Two cables, 7 and 5 mm thick, feed a motor that rises 60 mm with a vehicle's lift, and hang in a loop whose fixed end needs a support. It stands on a flat steel bed with two M5 threads 18 mm apart; a plastic clamp, 20 mm high, 32 wide and 14 deep, with one M4 × 20 screw through its middle, must sit on a vertical face 17 mm behind the line of those threads, facing over them, with its centre 118 mm above the bed. The cables pull with less than 10 N, many times a day, and each of the 150 vehicles built in a year has one.

Ten newtons at 118 mm is 1.2 N m at the foot. Across a 34 mm wide, 2 mm thick sheet that is about 52 MPa, which is low enough for a load that repeats. So the stand is one L of galvanised sheet, laser-cut with a single bend.

The upright is 128 mm high and ends level with the clamp's top. Its width is the clamp's 32 mm plus 1 mm each side.

A 5.4 mm hole at 118 mm takes a self-clinching M4 nut pressed in from behind, so the clamp's screw goes in from the front with no nut to hold.

The foot reaches 26 mm forward under the clamp, with two 5.5 mm holes at 17 mm. The clamp overhangs the edges of the screws' heads, so the foot is screwed down first.

CAD program (build123d, mm):

```python
"""Cable stand."""

from build123d import *

SHEET, BEND_R = 2, 2
CLEAR = {3: 3.4, 4: 4.5, 5: 5.5, 6: 6.6, 8: 9}
CLINCH = {3: (4.2, 6.3, 1.5), 4: (5.4, 7.9, 2)}  # self-clinching nuts: hole, body, height
BASE_Z = 125
BASE_T = 8
BASE_TOP = BASE_Z + BASE_T
BED_T = 15
GRIP, GRIP_Z, GRIP_PITCH, GRIP_FOOT = (20, 32, 14), 266, 18, 17  # the clamps
HALF = SHEET / 2
STAND_PATH = [(-HALF, GRIP_Z + GRIP[0] / 2 - BASE_TOP - BED_T), (-HALF, HALF), (GRIP_FOOT + 9, HALF)]


def strip(path):
    """The section of a bent sheet along its mid-line."""
    with BuildSketch() as section:
        with BuildLine():
            FilletPolyline(*path, radius=BEND_R + HALF)
        trace(line_width=SHEET)
    return Plane.XZ * section.sketch


def holes(points, diameter, plane=Plane.XY, depth=None):
    with Locations([plane * Pos(*point) for point in points]):
        Hole(diameter / 2, depth)


path = STAND_PATH
foot = GRIP_FOOT
height = GRIP_Z - BASE_TOP - BED_T

with BuildPart() as bracket:
    extrude(strip(path), GRIP[1] / 2 + 1, both=True)
    holes([(foot, s * GRIP_PITCH / 2) for s in (-1, 1)], CLEAR[5])
    holes([(0, height)], CLINCH[4][0], Plane.YZ)

result = bracket.part
```
